A long sheet cover keeps sticky paste off a ball screw. It comes in two halves, so that one can be lifted off while the other stays. Design the piece that joins them.

Take the joint as datum. The halves are 1.5 mm steel channels, open below, 186 mm wide outside, with an inside bend radius of 1.5 mm. They butt with a 1 mm gap. The cover rests on supports 509 mm to the right and 565 mm to the left, and weighs about 4 kg.

A carriage runs past on both faces: it leaves 5.5 mm above the cover and 7 mm below its inner face. Nothing may touch it, even with the cover sagging. Paste must not drip through the joint.

Quantity is 60 a year.

The joint is near mid-span, so the splice has to carry the bending as well as close the gap. It lies under the cover, where there is more room, and is a flat plate cut by laser from S235, then tapped and zinc plated.

At 4 mm thick it leaves 3 mm to the carriage, and 2.5 mm under the tips of the screws, which must be no longer than M4 x 6. The cover's weight gives about 29 N/m x 1.074² / 8 = 4.2 N m at the joint, and the plate's own 13 N adds 13 x (1.074 / 4 - 0.24 / 8) = 3.1 N m. Over a section of 176 x 4 mm the 7.3 N m are 16 MPa, and the kink adds only about 0.3 mm of sag. The thickness also gives an M4 thread nearly six turns, so no nuts hang in the carriage's way.

The plate is 240 x 176 mm. It clears the channel's sides by 3.5 mm, beyond their bend radius. Eight M4 threads, four for each half, sit 15 and 105 mm from the joint and 80 mm off the middle. The near ones hold the edges down against drips; the far ones take the bending. Low-headed screws go in from above, so either half comes off alone.

The plate alone would let the joint drip: it stops 3.5 mm short of each side, and the 1 mm gap is open there. Aluminium tape 20 mm wide therefore goes over the gap, across the whole cover and down both sides. It fits between the screw heads, which leave 22.4 mm, lies lower than they do, and is renewed whenever a half has been off.

CAD program (build123d, mm):

```python
"""Cover splice. The joint is at x = -13, the cover's middle at y = 0, and the plate's upper face, which lies against the cover, at z = 0."""

from types import SimpleNamespace as Sizes
from build123d import *

UP = (0, 0, 1)
DOWN = (0, 0, -1)
RIGHT = (1, 0, 0)
BACK = (0, 1, 0)
FRONT = (0, -1, 0)
SIDES = (-1, 1)
CUT = Mode.SUBTRACT
TABLE = 765
THICK = 4
MAT_T = 5
BED_TOP = TABLE - MAT_T
HEAD_X = -13
X = Sizes(name="X", range=(-490, 435), park=435, limit=30, d=25, lead=25, h=48, top=50, w=84, floor=12, wall=14, foot=6, journal=20, bearing=(42, 12), locknut=(32, 11), end=17,
          coupling=(40, 48), housing=101, cap=(64, 6, 53, 4), nut=(40, 62, 51, 48, 12, 64, 6), yoke=40, buffer=(20, 40, 6, 32, -28), tail=(20, 42, 12, 30, 28, 36),
          motor=(80, 70, 90, 19, 35, 97, 5), torque=(2.4, 7.2), speed=1000)
Y = Sizes(name="Y", range=(-25, 405), park=405, limit=16, d=16, lead=20, h=32, top=31, w=76, floor=6, wall=12, foot=5, journal=12, bearing=(28, 8), locknut=(21, 8), end=10,
          coupling=(32, 36), housing=79, cap=(46, 4, 37, 3), nut=(28, 48, 38, 40, 10, 45, 5), yoke=30, buffer=(16, 30, 4, 30, -14), tail=(10, 26, 8, 25, 19, 28),
          motor=(60, 50, 70, 14, 30, 99, 4), torque=(1.3, 3.8), speed=1000)
Z = Sizes(name="Z", range=(0, 70), park=0, limit=3, d=12, lead=5, h=32, top=31, w=64, floor=6, wall=12, foot=5, journal=10, bearing=(26, 8), locknut=(18, 7), end=8,
          coupling=(30, 32), housing=75, cap=(44, 4, 35, 3), nut=(24, 40, 32, 30, 10, 35, 4), yoke=20, buffer=(10, 20, 4, 26, -15), tail=(0, 0, 0, 12, 0, 24),
          motor=(60, 50, 70, 14, 30, 112, 4), torque=(0.64, 1.9), speed=250)
SPIGOT = 2
CAP_GAP = 1
SHOULDER = 4
for axis in (X, Y, Z):
    axis.seat = SHOULDER + 2 * axis.bearing[1]
    axis.cap_z = axis.seat + SPIGOT
    axis.front = round(axis.cap_z - CAP_GAP)
    axis.nut_z = -axis.buffer[1] - axis.park
    axis.tail_z = -2 * axis.buffer[1] - axis.yoke - (axis.range[1] - axis.range[0])
    axis.coupling_z = axis.seat + axis.locknut[1] + 3
    axis.sensor_x = 8 - axis.w / 2
X_GUIDE = Sizes(w=23, h=22, m=6, pitch=60, length=1180, holes=20, sunk=(11, 9), block=(48, 84, 40, 5.5), grid=(35, 35), thread=8, apart=140, span=110)  # size 25
Y_GUIDE = Sizes(w=20, h=17.5, m=5, pitch=60, length=700, holes=12, sunk=(9.5, 8.5), block=(44, 77.5, 30, 4.6), grid=(32, 36), thread=6, apart=126, span=100)  # size 20
Z_GUIDE = Sizes(w=12, h=8, m=3, pitch=25, length=170, holes=7, sunk=(6, 4.5), block=(27, 34.7, 13, 3), grid=(20, 15), thread=3.5, apart=96, span=44)  # size 12
X_Y, X_RAIL_MID = 893, -40
SADDLE_T = 15
SADDLE_Z = 865
SADDLE_NOTCH, Y_BLOCKS_MID = (78, -80, 7), 10
COVER_W, SPLICE_L = 186, 240
SPLICE_SCREWS = [(HEAD_X + s * x, y * (COVER_W / 2 - 13), 0) for s in SIDES for x in (15, SPLICE_L / 2 - 15) for y in SIDES]
RAM_Y, RAM_L, RAM_W, RAM_H, RAM_WALL, RAM_BOSS = 776, 854, 150, 80, 8, 16
RAM_MOUTH = 83
RAM_Z = SADDLE_Z + SADDLE_T + Y_GUIDE.block[2]
Y_FACE, Y_RAIL_MID, Y_YOKE_W = 1430, 354, RAM_MOUTH - 3
Z_BASE_T, Z_FACE = 12, 1010
Z_Y = RAM_Y - Z_BASE_T - Z.h
Z_RAIL_MID, Z_SLIDE_MID, Z_GROOVE = -55, -25, 1.5
HALF_TURN = Rot(0, 0, 180)
BED = Pos(0, 0, BED_TOP)
RAM = Pos(HEAD_X, RAM_Y, RAM_Z)
HEAD = Pos(HEAD_X, Z_Y, Z_FACE)
X.at = Plane((HEAD_X + X.yoke / 2 - X.nut_z, X_Y, BED_TOP + X.h), x_dir=BACK, z_dir=RIGHT).location
Y.at = Plane((HEAD_X, Y_FACE, RAM_Z + RAM_H - RAM_WALL - Y.h), x_dir=RIGHT, z_dir=BACK).location
Z.at = HEAD * HALF_TURN
X.plugs, Y.plugs, Z.plugs = 0, 0, -90
X_GUIDE.rails = [BED * Pos(X_RAIL_MID, X_Y + s * X_GUIDE.apart / 2, 0) for s in SIDES]
Y_GUIDE.rails = [RAM * Plane((s * Y_GUIDE.apart / 2, Y_RAIL_MID, 0), x_dir=BACK, z_dir=DOWN).location for s in SIDES]
Z_GUIDE.rails = [HEAD * Plane((s * Z_GUIDE.apart / 2, Z.h + Z_GROOVE, Z_RAIL_MID), x_dir=UP, z_dir=FRONT).location for s in SIDES]
for guide, middle in ((X_GUIDE, HEAD_X - X_RAIL_MID), (Y_GUIDE, X_Y + Y_BLOCKS_MID - RAM_Y - Y_RAIL_MID), (Z_GUIDE, Z_SLIDE_MID - Z_RAIL_MID)):
    guide.blocks = [rail * Pos(middle + s * guide.span / 2, 0, 0) for rail in guide.rails for s in SIDES]


def facing(points, way, places=(Pos(),)):
    """A location at each point of each place, with its z along way."""
    return [place * Plane(p, z_dir=way).location for place in places for p in points]


def holes(points, way, d, depth):
    """Round holes in the face that looks along way."""
    with Locations(*facing(points, way)):
        Cylinder(d / 2, depth, align=(Align.CENTER, Align.CENTER, Align.MAX), mode=CUT)


def windows(middles, width, height, radius=0):
    """A sketch of rectangles, or of slots if the radius is half their smaller side."""
    with BuildSketch() as sketch:
        with Locations(*[m[:2] for m in middles]):
            if 2 * radius >= max(width, height):
                Circle(radius)
            elif 2 * radius >= min(width, height):
                SlotOverall(max(width, height), min(width, height), rotation=90 * (height > width))
            elif radius:
                RectangleRounded(width, height, radius)
            else:
                Rectangle(width, height)
    return sketch.sketch


def prism(along, sketch, start, end, mode=Mode.ADD):
    """Extrudes a sketch in (y, z) along "x", in (x, z) along "y", or in (x, y) along "z"."""
    plane, way = {"x": (Plane.YZ.offset(start), RIGHT), "y": (Plane.XZ.offset(-start), BACK), "z": (Plane.XY.offset(start), UP)}[along]
    extrude(plane.location * sketch, end - start, dir=way, mode=mode)


for axis in (X, Y, Z):
    axis.motor_at = axis.at * Pos(0, 0, axis.housing) * Rot(0, 0, axis.plugs)

with BuildPart() as splice:
    prism("z", windows([(HEAD_X, 0)], SPLICE_L, COVER_W - 10, 4), -THICK, 0)  # clears the cover's bends; tape over the cover closes the gap beside it
    holes(SPLICE_SCREWS, UP, 4, THICK)

result = splice.part
```
